A robotic hand's joint is pulled by two cords from one motor. One winds on a spool; this part winds the other, and must let a technician set the tension of the pair. Heights are from the spool's shoulder.
- It sits on the spool's 5 mm neck, 4 long, beyond which a 3 mm journal continues.
- A bearing plate begins 9.55 above the shoulder.
- Cord: 0.8 mm braid, leaving 6.7 high, 2.4 mm from the axis to its middle.
- Peak torque 0.7 N m, so up to 292 N in the cord.
- Any amount of slack can be taken up in place, then locked without slip, and released again later.
- Tools reach it only from the side; free diameter 16 mm.
- 200 a year.

Taking up any length means that the drum must turn freely before it is locked; a key or flat would allow only steps. So it has a 5.05 mm cup that slips over the neck, and two M3 set screws to clamp it. They stand 90 degrees apart and press the neck into the opposite wall, which then grips too. At peak they must hold 0.7/0.0025 = 280 N at the neck's surface. A key in one screw serves as the handle for turning.

The cord's radius fixes a 4 mm barrel. Over the 3 mm journal that leaves a wall of just under 0.5 mm, so the drum is turned from 42CrMo4.

The cup part, 5.1 long and 10 mm across, has room for the screws and for a sunk pocket where the cord is knotted. The cord reaches it through a 1.2 mm hole in the flange. The pocket is milled with a flat floor, 2 mm deep, which leaves 0.47 mm of wall to the cup. Drilled 2.3 mm deep, it would break into the cup with the drill's point, 0.5 mm past the wall, and leave a sharp-edged hole between the knot and the neck, just where the screws press the neck home. The barrel is 3.15 long, and a 1 mm flange ends the drum at 9.25, 0.3 below the plate.

CAD program (FreeCAD, mm):

```python
"""Tension drum."""

import math
import FreeCAD as App
import Part
from FreeCAD import Vector

RUN = 0.03
BOND = 0.05
WIDE_CORD_HOLE_D = 1.2
AXLE_LEAD = 0.25
SHAFT_D = 3
SPOOL_D = 4
SPOOL_FLANGE_D = 10
SPOOL_NECK_D = 5
SPOOL_BARREL = (1, 4.15)
SPOOL_L = 20.2
DRUM_L, DRUM_CUP_L, DRUM_SCREW_TURNS, TENSION_SCREW = 9.25, 4.1, (45, 135), (3, 3)
SPOOL_KNOT_R = 3.75
SPOOL_KNOT_D = 2.2
DRUM_KNOT_L = 2  # leaves 0.47 of wall to the cup


def polar(r, angle):
    return r * math.cos(math.radians(angle)), r * math.sin(math.radians(angle))


def turned(points):
    """Revolves corners (radius, z) about z."""
    corners = [Vector(r, 0, z) for r, z in points]
    face = Part.Face(Part.makePolygon(corners + corners[:1]))
    return face.revolve(Vector(0, 0, 0), Z, 360)


def bore(at, way, d, depth):
    return Part.makeCylinder(d / 2, depth, Vector(*at), way)


Y = Vector(0, 1, 0)
Z = Vector(0, 0, 1)


def knot_pocket(barrel_z, z):
    """After its dead turns the tendon goes from the barrel into the hub, where its knot lies sunk. The pocket is milled flat: a drill's point would break into the cup."""
    cord_hole = bore((0, -SPOOL_KNOT_R, barrel_z), Z * (z - barrel_z), WIDE_CORD_HOLE_D, SPOOL_L)
    pocket = bore((0, -SPOOL_FLANGE_D / 2, z), Y, SPOOL_KNOT_D, DRUM_KNOT_L)
    return cord_hole, pocket


DRUM_BARREL = [DRUM_L - z for z in reversed(SPOOL_BARREL)]
DRUM_SCREW_Z = DRUM_BARREL[0] / 2
barrel_d = SPOOL_D

rim, barrel, cup, hole, lead = SPOOL_FLANGE_D / 2, barrel_d / 2, (SPOOL_NECK_D + BOND) / 2, (SHAFT_D + RUN) / 2, AXLE_LEAD
drum = turned([(cup + lead, 0), (rim, 0), (rim, DRUM_BARREL[0]), (barrel, DRUM_BARREL[0]), (barrel, DRUM_BARREL[1]), (rim, DRUM_BARREL[1]), (rim, DRUM_L), (hole, DRUM_L), (hole, DRUM_CUP_L), (cup, DRUM_CUP_L), (cup, lead)])
for turn in DRUM_SCREW_TURNS:
    drum = drum.cut(bore((0, 0, DRUM_SCREW_Z), Vector(*polar(1, turn), 0), TENSION_SCREW[0], SPOOL_FLANGE_D))
for tool in knot_pocket(DRUM_BARREL[0], DRUM_SCREW_Z):
    drum = drum.cut(tool)

result = drum
Part.show(result)
```
